A micro servo's body is open below, and this part closes it, keeps the control board in place and takes tugs on the lead. Measured from the centre of the body's rim, which is 23.0 x 12.4 mm with 1.05 mm walls, the board's lower face lies 2.8 mm inside the body, from x = -10.2 to 1.7 and 9.8 mm wide; the motor at x = 6.3 (10 mm round, 8 across its flats) reaches 3.2 mm out of the rim with its tags. At the end at -x the body's screw posts, of 1.5 mm radius round the screws, blend into its walls with 0.5 mm. Three 1.1 mm cores leave side by side at the middle of the end at -x, four 1 x 20 mm screws with 1.6 x 0.6 mm heads at x = ±10.0, y = ±4.7 need their heads seated 3.8 mm below the rim, the room ends 6.8 mm below it, and 20,000 are made a year.

Everything here can be drawn straight out of a two-part mould, so the cover is injection moulded in ABS with 0.5° of draft. It is 5.0 mm deep with a 1.1 mm floor, which leaves 0.7 mm under the motor's tags.

- Four ribs do two jobs. They reach 2.65 mm up into the body and pilot the cover against its walls, and their ends stop 0.15 mm short of the board, which shuts it in. Their lower lengths taper in by 0.034 mm a side up to the rim, where the upper lengths start at full size and would overhang them. So the lower lengths are drawn 0.04 mm larger a side, which leaves no undercut.
- Their corners are rounded to 0.45 mm to clear the blends of the body's screw posts, and their tips are chamfered to lead in.
- Counterbores, 1.7 x 1.2 mm, sink the screw heads 0.6 mm below the outside. The posts widen round them to keep a wall there.
- The lead lies in a notch 3.4 x 1.2 mm. A ridge in it leaves 0.88 mm for the 1.1 mm cores, so the insulation is squeezed by 0.22 mm and takes the pull instead of the solder.

The model, in build123d:

```python
"""Bottom cover.

The origin lies on the servo's output axis, at the upper seam of the body (the middle case), and Z points up into the body.
The centre of the body's lower rim is at (5.3, 0, -11.2).
"""

import math
from build123d import *

CASE_L, CASE_W, CORNER_R = 22.8, 12.2, 0.5  # at the upper seam
AXIS_END = 6.1  # output axis from the cable end
MIDDLE_H = 11.2
COVER_H = 5.0
WALL, FLOOR, DRAFT = 1.05, 1.1, 0.5
EDGE_R = 0.2
INSIDE_R = 0.3
FIT = 0.05  # a side, where one moulding pilots another
CASE_X = CASE_L / 2 - AXIS_END
FLARE = MIDDLE_H * math.tan(math.radians(DRAFT))  # the lower seam is this much wider a side
BASE_Z = -MIDDLE_H - COVER_H
SCREW_INSET, POST_R = 1.4, 1.5
SCREW_CLEAR = 1.1
SINK_D, SINK_H = 1.7, 1.2  # counterbores for the heads
SCREWS = [(CASE_X + i * (CASE_L / 2 - SCREW_INSET), j * (CASE_W / 2 - SCREW_INSET)) for i in (-1, 1) for j in (-1, 1)]
MESHES = [(0.2, 9, 47), (0.25, 10, 38), (0.3, 8, 32), (0.4, 7, 23)]
PIN_X = MESHES[3][0] * (MESHES[3][1] + MESHES[3][2]) / 2
MOTOR_X = PIN_X + MESHES[0][0] * (MESHES[0][1] + MESHES[0][2]) / 2  # the motor's axis, two gear meshes from the output axis
END_PLAY = 0.15  # between the ribs' ends and the control board
LEAD_IN = 0.1
BOARD_X0 = -4.9
BOARD_W = 9.8
BOARD_Z = -8.4
LEDGE_X, LEDGE_Y, LEDGE_GRIP, RIB_T = 3.6, 2.5, 1.0, 1.2  # ribs on the side walls and on the end wall
PILOT_R = 0.45  # the cover's pilot ribs are rounded to clear the blends of the screw posts
RIB_GROW = 0.04  # a side, more than the draft takes off the ribs below the rim, so that their upper lengths don't overhang
WIRE_D = 1.1
NOTCH_W, NOTCH_H = 3 * WIRE_D + 2 * FIT, WIRE_D + 2 * FIT
PINCH, PINCH_W = 0.2 * WIRE_D, 0.6  # a ridge in the notch squeezes the insulation
ON_FLOOR = (Align.CENTER, Align.CENTER, Align.MIN)
HANGING = (Align.CENTER, Align.CENTER, Align.MAX)


def level(z):
    return Plane.XY.offset(z)


def case_outline(z, grow=0.0):
    with BuildSketch(level(z)) as outline:
        with Locations((CASE_X, 0)):
            RectangleRounded(CASE_L + 2 * grow, CASE_W + 2 * grow, CORNER_R)
    return outline.sketch


def room_outline(z, grow=0.0, post=POST_R, round_end=False):
    """The inside of the walls, less the screw posts; a round end fits the motor and takes the place of two posts."""
    half = CASE_W / 2 + grow - WALL
    with BuildSketch(level(z)) as room:
        with Locations((CASE_X, 0)):
            Rectangle(CASE_L + 2 * (grow - WALL), 2 * half)
        if round_end:
            with Locations((MOTOR_X - CASE_L / 2, 0)):
                SlotCenterToCenter(CASE_L, 2 * half, mode=Mode.INTERSECT)
        with Locations(*(SCREWS[:2] if round_end else SCREWS)):
            Circle(post, mode=Mode.SUBTRACT)
        fillet(room.vertices().filter_by(lambda v: abs(v.X - MOTOR_X) > 0.01), INSIDE_R + 0.2)
    return room.sketch


def drafted(outline, height):
    """A prism on the outline that narrows by the draft; it hangs down if height is negative."""
    with BuildPart() as prism:
        extrude(outline, height)
        foot = Plane((0, 0, outline.center().Z), z_dir=(0, 0, height))
        draft(prism.faces().filter_by(Axis.Z, reverse=True), foot, DRAFT)
    return prism.part


def face_at(part, z):
    """The largest level face at z."""
    return part.faces().filter_by(Plane.XY).filter_by_position(Axis.Z, z - 0.01, z + 0.01).sort_by(SortBy.AREA)[-1]


def rim_at(part, z):
    return face_at(part, z).outer_wire().edges()


def ledge_outline(z, beyond, spread=0.0, grow=0.0):
    """Four ribs that reach over the control board's edge, and so far beyond it; those at the end spread into the posts."""
    depth = LEDGE_GRIP + beyond
    with BuildSketch(level(z)) as ledges:
        with Locations(*[(LEDGE_X, j * (BOARD_W / 2 - LEDGE_GRIP + depth / 2)) for j in (-1, 1)]):
            Rectangle(RIB_T + 2 * grow, depth + 2 * grow)
        with Locations(*[(BOARD_X0 + LEDGE_GRIP - depth / 2, j * (LEDGE_Y + spread / 2)) for j in (-1, 1)]):
            Rectangle(depth + 2 * grow, RIB_T + spread + 2 * grow)
    return ledges.sketch


seat_z = BASE_Z + SINK_H
with BuildPart() as cover:
    add(drafted(case_outline(-MIDDLE_H, FLARE), -COVER_H))
    fillet(cover.edges().group_by(Axis.Z)[0], EDGE_R)
    add(drafted(room_outline(-MIDDLE_H, FLARE, round_end=True), seat_z + WALL + MIDDLE_H), mode=Mode.SUBTRACT)
    # The posts widen round the counterbores
    with BuildSketch(level(seat_z + WALL)):
        add(room_outline(0, FLARE / 3, round_end=True))
        with Locations(*SCREWS):
            Circle(SINK_D / 2 + WALL, mode=Mode.SUBTRACT)
    extrude(amount=FLOOR - SINK_H - WALL, mode=Mode.SUBTRACT)
    fillet(rim_at(cover, BASE_Z + FLOOR), INSIDE_R)
    # Ribs that pilot the cover in the middle case and shut the control board in
    extrude(ledge_outline(BASE_Z + FLOOR, WALL / 2, POST_R / 2, RIB_GROW), COVER_H - FLOOR, taper=DRAFT)
    with BuildSketch(level(-MIDDLE_H)) as pilots:
        add(ledge_outline(0, CASE_W / 2 - WALL + FLARE - FIT - BOARD_W / 2))
        fillet(pilots.vertices(), PILOT_R)
    extrude(amount=BOARD_Z - END_PLAY + MIDDLE_H, taper=DRAFT)
    chamfer(cover.edges().group_by(Axis.Z)[-1], 2 * LEAD_IN)
    # Screw holes, the heads sunk
    with Locations(*[(x, y, BASE_Z) for x, y in SCREWS]):
        Cylinder(SINK_D / 2, SINK_H, align=ON_FLOOR, mode=Mode.SUBTRACT)
        Cylinder(SCREW_CLEAR / 2, COVER_H, align=ON_FLOOR, mode=Mode.SUBTRACT)
    # Notch for the lead; its ridge presses the lead against the middle case's rim and takes the pull
    with Locations((-AXIS_END, 0, -MIDDLE_H)):
        Box(4 * WALL, NOTCH_W, NOTCH_H, align=HANGING, mode=Mode.SUBTRACT)
    with BuildSketch(Plane.XZ):
        with Locations((WALL / 2 - AXIS_END - FLARE, -MIDDLE_H - NOTCH_H)):
            Trapezoid(PINCH_W, NOTCH_H - WIRE_D + PINCH, 65, align=(Align.CENTER, Align.MIN))
    extrude(amount=NOTCH_W / 2, both=True)

result = cover.part
```
